This piece closes the lower end of an indoor steel wall cabinet, and the installer cuts conduit holes in it wherever the feeder arrives. The box is a channel of 1.5 mm sheet, 508 wide and 146 deep outside, whose 22 mm lips turn inward along the open front. Measured from the box's back face and its end edge, two 10-32 screws enter through each side at depths of 35 and 111 mm, 13 mm in from the end; they also earth the piece. During fitting a 16 kg front panel hangs by a 120 mm wide hook at mid-width. The hook needs an edge 22 mm in from the end, no more than 2 mm behind the front plane of the lips. We need 4,000 a year.

The piece is a shallow pan with flanges on all four sides, in 1.5 mm galvanised steel, punched on a turret press and bent on a brake. It needs no tool of its own, and installers can punch it easily.

The front flange lies flush with the box's lips and runs 463 mm between them, 0.5 mm clear at each end. Its edge, 22 mm in, carries the hook, so the 160 N weight acts in the plane of the flange and not across it. The back flange stands inside the box's back sheet.

The side flanges lie against the box's sides and take the screws. Plain sheet would give a 10-32 thread under two turns; collars drawn inward by 1.5 mm give 3 mm, nearly four turns. Thread-forming screws cut through the zinc and bond the piece.

At the corners, tongues reach in behind the lips with 0.3 mm to spare and close the gaps beyond the 1.6 mm bend reliefs, all but a hole about 4.5 mm square at each end of the side flanges.

The model, in build123d:

```python
"""Blank endwall. Its outer face lies on z = 0, its flanges point to +z, and y is the depth of the box."""

import math
from build123d import *

SIDES = (-1, 1)
RELIEF = 1.6
NO10_PILOT = 4.4
COLLAR_H = 1.5  # drawn collars lengthen the threads in sheet
BOX_W = 508
BOX_D = 146
BOX_T, BOX_LIP = 1.5, 22
END_SCREW_IN = 13
END_SCREW_Z = (35, 111)


def formed(start, heading, moves, t):
    """Section of bent sheet along its middle line. A move is a straight length, or (degrees to the left, inside radius)."""
    at, way = Vector(*start), Vector(1, 0).rotate(Axis.Z, heading)
    with BuildSketch() as section:
        with BuildLine():
            left = way.rotate(Axis.Z, 90)
            Line(at - left * t / 2, at + left * t / 2)
            for move in moves:
                skins = [at + left * s * t / 2 for s in SIDES]
                if isinstance(move, tuple):
                    angle, radius = move
                    centre = at + left * math.copysign(radius + t / 2, angle)
                    for p in skins:
                        ThreePointArc(*[centre + (p - centre).rotate(Axis.Z, angle * f) for f in (0, 0.5, 1)])
                    at = centre + (at - centre).rotate(Axis.Z, angle)
                    way, left = way.rotate(Axis.Z, angle), left.rotate(Axis.Z, angle)
                else:
                    for p in skins:
                        Line(p, p + way * move)
                    at += way * move
            Line(at - left * t / 2, at + left * t / 2)
        make_face()
    return section.sketch


def fold_moves(corners, t, radius):
    """Start, heading and moves of a middle line through sharp corners, each bent at one inside radius."""
    legs = list(zip(corners, corners[1:]))
    headings = [math.degrees(math.atan2(b[1] - a[1], b[0] - a[0])) for a, b in legs]
    turns = [(b - a + 180) % 360 - 180 for a, b in zip(headings, headings[1:])]
    setbacks = [0, *((radius + t / 2) * math.tan(math.radians(abs(a) / 2)) for a in turns), 0]
    moves = []
    for i, leg in enumerate(legs):
        moves.append(math.dist(*leg) - setbacks[i] - setbacks[i + 1])
        if i < len(turns):
            moves.append((turns[i], radius))
    return corners[0], headings[0], moves


def folded(corners, t, radius=None):
    """Section of sheet folded through corners of its middle line; the inside radius is one thickness unless given."""
    return formed(*fold_moves(corners, t, radius or t), t)


def along_y(section, y0, y1, mode=Mode.ADD):
    """Extrudes a section drawn in x and z."""
    extrude(Plane.XZ.offset(-y0) * section, y1 - y0, dir=(0, 1, 0), mode=mode)


def along_x(section, x0, x1, mode=Mode.ADD):
    """Extrudes a section drawn in y and z."""
    extrude(Plane.YZ.offset(x0) * section, x1 - x0, dir=(1, 0, 0), mode=mode)


def span(size, middle=0):
    return middle - size / 2, middle + size / 2


def patch(xs, ys, radius=0):
    """A rectangle between two x and two y."""
    with BuildSketch() as sketch:
        with Locations((sum(xs) / 2, sum(ys) / 2)):
            Rectangle(abs(xs[1] - xs[0]), abs(ys[1] - ys[0]))
        if radius:
            fillet(sketch.vertices(), radius)
    return sketch.sketch


def pair(xs):
    """A range of x and its mirror image."""
    return [xs, (-xs[1], -xs[0])]


def holes(points, d, zs, plane=Plane.XY, mode=Mode.SUBTRACT):
    """Round holes at points of a plane, between two heights above it."""
    with Locations(*[plane.location * Pos(*p, sum(zs) / 2) for p in points]):
        Cylinder(d / 2, abs(zs[1] - zs[0]), mode=mode)


def collars(points, d, faces, plane=Plane.XY):
    """Screw holes in a sheet between two heights, each drawn out to a collar beyond the second."""
    front, back = faces
    rim = back + math.copysign(COLLAR_H, back - front)
    holes(points, d + abs(back - front), (back, rim), plane, Mode.ADD)
    holes(points, d, (front, rim), plane)


WALL_HALF, WALL_FLANGE = BOX_W / 2 - 1.5 * BOX_T, BOX_W / 2 - BOX_LIP - 0.5  # middle of a side flange; end of a long flange
WALL_FOLD = [(1.5 * BOX_T, BOX_LIP), (1.5 * BOX_T, BOX_T / 2), (BOX_D - BOX_T / 2, BOX_T / 2), (BOX_D - BOX_T / 2, BOX_LIP)]
WALL_SIDE_FOLD = [(-WALL_HALF, BOX_LIP), (-WALL_HALF, BOX_T / 2), (WALL_HALF, BOX_T / 2), (WALL_HALF, BOX_LIP)]
WALL_SIDE_Y = span(BOX_D - 8 * BOX_T, BOX_D / 2)
WALL_CORNER_X, WALL_CORNER_Y = (WALL_FLANGE + RELIEF, WALL_HALF - 2.5 * BOX_T), span(BOX_D - 2 * BOX_T - 0.6, BOX_D / 2)

with BuildPart() as wall:
    along_x(folded(WALL_FOLD, BOX_T), -WALL_FLANGE, WALL_FLANGE)
    along_y(folded(WALL_SIDE_FOLD, BOX_T), *WALL_SIDE_Y)
    for xs in pair(WALL_CORNER_X):  # tongues close most of the corners beyond the bend reliefs
        extrude(patch(xs, WALL_CORNER_Y), BOX_T)
    holes([(x, y) for x in span(2 * WALL_FLANGE + RELIEF) for y in WALL_SIDE_Y], RELIEF, (0, BOX_T))
    for s in SIDES:
        collars([(y, END_SCREW_IN) for y in END_SCREW_Z], NO10_PILOT, span(-s * BOX_T, s * WALL_HALF), Plane.YZ)

result = wall.part
```
